Link between shoulder and elbow of a small robot, standing on one side of both. Datum: shoulder axis as z, y toward the elbow axis at y = 250, z = 0 in the robot's middle plane.

- Shoulder: its face lies at z = −52. The reducer's output, Ø75, ends at −56 with eight M5 threads on a 57 circle and a Ø4 pin hole at x = −28.5.
- Elbow: face at −64. Output Ø60, ending at −68, with eight M4 on a 46 circle and a Ø4 hole at x = −23.
- Cable sleeves, Ø28.2 and Ø23.2, pass through on the axes; the harness runs between them and must be laid in by hand. It is tied to two brackets, each on two M3 screws, and earths the link through a lug under an M4 screw.
- Origin pin, Ø6: sets each joint's zero through this link into a hole in its neighbour, at x = −83, y = 0 in the shoulder and x = −50, y = 250 in the elbow. A transport lock takes one M4 thread at x = 50, y = 182, from the robot's side.
- Stop posts: Ø20 × 10 at 65 mm radius, from 155° to 335°, and Ø16 × 7.5 at 52 mm, from 10° to 130°. Soft pads, Ø28 and Ø22, meet them; from the centre of each Ø28 pad a tongue reaches 45 mm along the groove toward the post.
- Loads: 229 N m peak at the shoulder, 96 at the elbow, 4.4 kN on a shoulder pad; 16 kg hangs 80 mm to the side.
- 600 a year, indoors.

This link is bent, twisted and threaded with a harness. A closed tube would twist least, but nobody could lay the wires in it. I choose a channel that opens away from the robot: 94 mm wide, with a 12 mm floor and walls of 7 to 9 mm. The hanging mass twists it with 16 × 9.81 × 0.08 = 12.6 N m, and the thick floor carries most of that.

Sand-cast A356-T6 gives channel, hubs and cover lugs in one piece, drawn from the open side. Both pilots are bored in one set-up, so the axes stay parallel.

The shoulder disc is 182 mm across because the pad pockets reach a radius of 79 and need a wall outside them. Each post runs in a milled groove 1 mm deeper than it reaches. The pockets are wider than the grooves, which traps the pads. Behind each 3 mm pilot, 9 mm of metal takes the screws. Seven M4 threads around the rim hold a cover.

The part in CadQuery (millimetres):

```python
"""Upper arm."""

import math
import cadquery as cq

UPPER_L = 250
TRAVEL = {"J2": (-45, 135), "J3": (50, 170)}
OVERRUN = 1  # degree from a software limit to its stop
ORIGIN_D, ORIGIN_AT = 6, {"J2": (-83, 0), "J3": (-50, 0)}
DRAFT, STOCK, CAST_R = 1.2, 2, 3  # castings: draft, machining stock, fillets
LEAD_IN = 0.5
GAP = 1  # between two links
PITCH = {3: 0.5, 4: 0.7, 5: 0.8, 6: 1, 8: 1.25, 12: 1, 14: 1, 16: 1.5}
CLEAR = {3: 3.4, 4: 4.5, 5: 5.5, 6: 6.6, 8: 9}
DIAMOND_SHANK = {4: 5, 6: 7}
SIZE_25 = {"bore": 29, "out": 75, "out_pcd": 57, "out_screw": 5}
SIZE_20 = {"bore": 24, "out": 60, "out_pcd": 46, "out_screw": 4}
NOSE, SEAL_W, PILOT, HUB_WALL = 6, 8, 3, 9
SEAT_WALL = NOSE + SEAL_W
OUT_Z = SEAT_WALL + GAP + PILOT
SLEEVE_PLAY = 0.8
POST_D = {"J2": 20, "J3": 16}
PAD_PRESS = 0.1
STOPS = {
    "J2": {"radius": 65, "angle": 200, "width": 22, "depth": 10, "pad": 28, "tongue": 45},
    "J3": {"radius": 52, "angle": 90, "width": 18, "depth": 7.5, "pad": 22, "tongue": 0},
}
BRACKET_W = 18
BRACKET_FOOT = 38
BRACKET_HOLES = [(33, -5), (33, 5)]
TABLE_T = PILOT + HUB_WALL
SHOULDER_FAR = -52
DISC_R, ARM_HUB_R, SHANK_W, HEAD_R, ARM_WALL = 91, 72, 94, 68, 8
ARM_FACE = -67
ARM_FLOOR = -79
ARM_RIM = -102
ARM_LUGS, ARM_LUG_R = [(-50, 82), (50, 82), (-50, 182), (50, 182)], 10
ARM_BOSSES = [(-46, -46), (46, -46), (0, UPPER_L + 61)]
ARM_TIE_X, ARM_TIES, ARM_EARTH_AT = 15, (122, 160), (-16, 190)
ELBOW_FAR = -64
FLIP = cq.Location((0, 0, 0), (1, 0, 0), 180)
TURN_BACK = cq.Location((0, 0, 0), (0, 1, 0), 180)
CENTRE = [(0, 0)]


def polar(radius, angle):
    return radius * math.cos(math.radians(angle)), radius * math.sin(math.radians(angle))


def bolt_circle(pcd, count, first=0):
    return [polar(pcd / 2, first + 360 * k / count) for k in range(count)]


def faced(name, frame, length, width, stock=STOCK):
    return name, "face", frame * cq.Location((0, 0, stock)), CENTRE, (length, width), stock


def turned(profile):
    """A body of revolution about z through (diameter, z) points."""
    return (
        cq.Workplane("XZ")
        .polyline([(d / 2, z) for d, z in profile])
        .close()
        .revolve(360, (0, 0, 0), (0, 1, 0))
    )


def removed(kind, d, depth):
    """The metal that one feature takes away."""
    if kind == "face":
        return cq.Workplane("XY").rect(*d).extrude(-depth)
    if kind == "pocket":
        length, width, radius = d
        return cq.Workplane("XY").rect(length, width).extrude(-depth).edges("|Z").fillet(radius)
    if kind == "tap":
        core, drilled = d - PITCH[d], depth + 2.5 * PITCH[d]
        return turned([(0, 0), (d, 0), (d, -depth), (core, -depth), (core, -drilled), (0, -drilled - 0.3 * core)])
    if kind == "ream":
        return turned([(0, 0), (d, 0), (d, -depth), (d - 0.2, -depth), (d - 0.2, -depth - 1), (0, -depth - 1 - 0.3 * (d - 0.2))])
    if kind == "bore":
        return turned([(0, 0), (d + 2 * LEAD_IN, 0), (d, -LEAD_IN), (d, -depth), (0, -depth)])
    return turned([(0, 0), (d, 0), (d, -depth), (0, -depth - 0.3 * d * (kind == "drill"))])


def machine(body, cuts):
    """Takes a list of features out of a body."""
    for _, kind, frame, points, size, depth in cuts:
        tool = removed(kind, size, depth).val()
        tools = [tool.moved(frame * cq.Location((x, y, 0))) for x, y in points]
        body = body.cut(cq.Workplane("XY").newObject(tools))
    return body


def blended(shape, radius):
    """A sketch with its outer corners rounded or, if the radius is negative, its inner corners."""
    wire = shape.reset().clean().faces().val().outerWire()
    return cq.Sketch().face(wire.offset2D(-radius)[0].offset2D(radius)[0])


def drafted(shape, start, end, edge=0, draft=DRAFT):
    """A sketch drawn from z = start to z = end, narrowing by the draft, with its far edge rounded."""
    body = cq.Workplane("XY").placeSketch(shape).extrude(abs(end - start), taper=draft)
    if edge:
        body = body.faces(">Z").edges().fillet(edge)
    if end < start:
        body = body.mirror("XY")
    return body.translate((0, 0, start))


def disc(radius, at=(0, 0)):
    return cq.Sketch().push([at]).circle(radius)


def with_bosses(room, screws, radius, blend=6):
    """The outline of a cast room, less a boss for each screw in its wall."""
    return blended(room.push(screws).circle(radius, mode="s"), blend)


def output_screws(unit):
    return bolt_circle(unit["out_pcd"], 8, 22.5)


def output_seat(joint, unit, seat):
    """The pilot, cable hole, screw holes and dowel hole of the link on a hollow unit's output."""
    face = seat * cq.Location((0, 0, OUT_Z)) * FLIP
    return [
        (f"{joint} output pilot", "bore", face * cq.Location((0, 0, PILOT)), CENTRE, unit["out"], PILOT),
        (f"{joint} sleeve hole", "mill", face, CENTRE, unit["bore"] - SLEEVE_PLAY + 0.2, HUB_WALL + 4),
        (f"{joint} output screws", "drill", face, output_screws(unit), CLEAR[unit["out_screw"]], HUB_WALL + 1),
        (f"{joint} dowel", "ream", face, [(-unit["out_pcd"] / 2, 0)], 4, DIAMOND_SHANK[4]),
    ]


def origin_hole(joint, frame, depth):
    """One of the two holes that the origin pin lines up."""
    return f"{joint} origin hole", "ream", frame, [ORIGIN_AT[joint]], ORIGIN_D, depth


def stop_groove(joint, frame, angles):
    """angles: where the post stands at the two software limits."""
    stop = STOPS[joint]
    radius = stop["radius"]
    beyond = OVERRUN + math.degrees((POST_D[joint] / 2 + (stop["tongue"] or stop["pad"] / 2)) / radius)
    return frame, radius, min(angles) - beyond, max(angles) + beyond, stop["width"], stop["depth"], stop["pad"] - PAD_PRESS


def pad_pockets(groove):
    frame, radius, first, last, _, depth, pocket = groove
    return "stop pad pockets", "mill", frame, [polar(radius, angle) for angle in (first, last)], pocket, depth


def groove_room(groove):
    """The arc between the two pad pockets."""
    frame, radius, first, last, width, depth, _ = groove
    inner, outer = radius - width / 2, radius + width / 2
    middle = (first + last) / 2
    room = (
        cq.Workplane("XY")
        .moveTo(*polar(outer, first))
        .threePointArc(polar(outer, middle), polar(outer, last))
        .lineTo(*polar(inner, last))
        .threePointArc(polar(inner, middle), polar(inner, first))
        .close()
        .extrude(-depth)
    )
    return cq.Workplane(obj=room.val().moved(frame))


J2_OUTPUT = cq.Location((0, 0, SHOULDER_FAR + SEAT_WALL)) * FLIP
J3_OUTPUT = cq.Location((0, UPPER_L, ELBOW_FAR + SEAT_WALL)) * FLIP
ARM_BACK = cq.Location((0, 0, ARM_RIM)) * TURN_BACK
ARM_PAD = ARM_FLOOR + STOCK
ARM_BRACKETS = [cq.Location((ARM_TIE_X, y, ARM_PAD)) * TURN_BACK for y in ARM_TIES]
ARM_EARTH = cq.Location((*ARM_EARTH_AT, ARM_PAD)) * TURN_BACK
ARM_J2_FACE, ARM_J3_FACE = cq.Location((0, 0, SHOULDER_FAR - GAP)), cq.Location((0, UPPER_L, ELBOW_FAR - GAP))
J2_GROOVE = stop_groove("J2", ARM_J2_FACE, [STOPS["J2"]["angle"] + limit for limit in TRAVEL["J2"]])
J3_GROOVE = stop_groove("J3", ARM_J3_FACE, [STOPS["J3"]["angle"] + 90 - limit for limit in TRAVEL["J3"]])
ARM_GROOVES = [J2_GROOVE, J3_GROOVE]
# name, kind, frame, points, size, depth
UPPER_ARM_CUTS = [
    faced("cover rim", ARM_BACK * cq.Location((0, 111, 0)), 200, 430),
    ("J2 screw seat", "mill", J2_OUTPUT * cq.Location((0, 0, OUT_Z + HUB_WALL + 3)), CENTRE, 72, 3),
    ("J3 screw seat", "mill", J3_OUTPUT * cq.Location((0, 0, OUT_Z + HUB_WALL + 3)), CENTRE, 60, 3),
    *[("bracket pad", "pocket", place * cq.Location((0, 0, 3)), [(BRACKET_FOOT / 2, 0)], (BRACKET_FOOT + 8, BRACKET_W + 6, 6), 3) for place in ARM_BRACKETS],
    *[("bracket threads", "tap", place, BRACKET_HOLES, 3, 6.5) for place in ARM_BRACKETS],
    ("earth pad", "mill", ARM_EARTH * cq.Location((0, 0, 3)), [(0, 4)], 27, 3),
    ("earth thread", "tap", ARM_EARTH, CENTRE, 4, 6),
    ("cover threads", "tap", ARM_BACK, ARM_LUGS + ARM_BOSSES, 4, 9),
    faced("J2 face", ARM_J2_FACE, 2 * DISC_R + 4, 2 * DISC_R + 4, 6),
    faced("J3 face", ARM_J3_FACE, 2 * HEAD_R + 4, 2 * HEAD_R + 4),
    *output_seat("J2", SIZE_25, J2_OUTPUT),
    *output_seat("J3", SIZE_20, J3_OUTPUT),
    *[pad_pockets(groove) for groove in ARM_GROOVES],
    origin_hole("J2", ARM_J2_FACE, 16),
    origin_hole("J3", ARM_J3_FACE, 16),
    ("transport lock seat", "counterbore", cq.Location((0, 0, ARM_FACE)), ARM_LUGS[3:], 10, 1),
    ("transport lock thread", "tap", cq.Location((0, 0, ARM_FACE - 1)), ARM_LUGS[3:], 4, 10),
]


def arm_outline(inset=0, lugs=(), blend=8):
    shape = (
        cq.Sketch()
        .circle(ARM_HUB_R - inset)
        .push([(0, UPPER_L / 2)])
        .rect(SHANK_W - 2 * min(inset, ARM_WALL), UPPER_L)
        .push([(0, UPPER_L)])
        .circle(HEAD_R - inset)
    )
    if lugs:
        shape = shape.push(lugs).circle(ARM_LUG_R - inset)
    return blended(shape, -blend)


def upper_arm_casting():
    """A channel with a disc at each end. It parts at the shank's face."""
    rim = ARM_RIM - STOCK
    cove_x, cove_r = ARM_HUB_R - 0.4, 6
    bulge = cove_r * (1 - math.sqrt(0.5))
    cove = (  # the cove between hub and disc
        cq.Workplane("XZ", origin=(cove_x, 0, ARM_FACE + 0.3))
        .moveTo(-9, -8)
        .lineTo(0, -8)
        .lineTo(0, -cove_r)
        .threePointArc((bulge, -bulge), (cove_r, 0))
        .lineTo(8, 0)
        .lineTo(8, 2)
        .lineTo(-9, 2)
        .close()
        .revolve(360, (-cove_x, 0, 0), (-cove_x, 1, 0))
    )
    return (
        drafted(arm_outline(0, ARM_LUGS, CAST_R), ARM_FACE, rim)
        .union(drafted(disc(DISC_R), ARM_FACE, SHOULDER_FAR - GAP + STOCK, 6))
        .union(cove)
        .union(drafted(disc(HEAD_R - 1.5, (0, UPPER_L)), ARM_FACE, ELBOW_FAR - GAP + STOCK))
        .cut(drafted(with_bosses(arm_outline(ARM_WALL), ARM_BOSSES, 7), rim, ARM_FLOOR, CAST_R, 2))
        .cut(drafted(disc(ARM_HUB_R - 23), ARM_FLOOR, SHOULDER_FAR - GAP - TABLE_T - STOCK, 5, 5))
    )


arm = machine(upper_arm_casting(), UPPER_ARM_CUTS)
for groove in ARM_GROOVES:
    arm = arm.cut(groove_room(groove))

result = arm
```
